- Keeps grease in at the bolted joint between two flanges of a rotating shaft coupling.
- Each flange face is flat from a 181 mm recess out to 214 mm, centred on the shaft axis.
- 18 bolts with 6.5 mm shanks cross the joint on a 202 mm circle, equally spaced. They fit their flange holes closely and carry the torque in shear.
- Each bolt clamps with about 10 kN.
- The joint is opened for inspection, and a fresh seal goes in each time.
- Up to 80 °C, with dust outside.
- 1,200 a year for new couplings.

A flat, throwaway seal between two machined faces suits oil-proof fibre card, 0.5 mm thick, cut in one stroke of a steel-rule die.

It covers the whole flange face, from 181 to 214 mm. A narrow ring inside the bolts would also seal, but it would leave the flanges unsupported outside the bolt circle, and they would bend as the bolts are tightened. The full face also lets the bolts locate the gasket. The 180 kN of clamping spreads over about 9,600 mm², or 19 N/mm².

The holes are 6.9 mm, 0.2 mm clear all round the shanks, so the bolts pass without tearing the card. The weak place is the web outside each hole, only 2.55 mm wide. That is under the 3 mm a steel-rule die should have, so the cut is still to be tested, and the gasket needs careful handling until it is clamped.

The part in build123d (millimetres):

```python
"""Gasket."""

from build123d import *

EDGE = 0.5
FLANGE_D = 215
RECESS_D = 181  # spreads the grease round the joint
BOLTS = 18
BOLT_CIRCLE = 202
BOLT_HOLE = 6.5  # in the flanges: H7, reamed through both together
GASKET_T = 0.5
GASKET_D = FLANGE_D - 2 * EDGE
GASKET_HOLE = BOLT_HOLE + 0.4

with BuildPart() as gasket:
    with BuildSketch():
        Circle(GASKET_D / 2)
        Circle(RECESS_D / 2, mode=Mode.SUBTRACT)
        with PolarLocations(BOLT_CIRCLE / 2, BOLTS):
            Circle(GASKET_HOLE / 2, mode=Mode.SUBTRACT)
    extrude(amount=GASKET_T / 2, both=True)

result = gasket.part
```
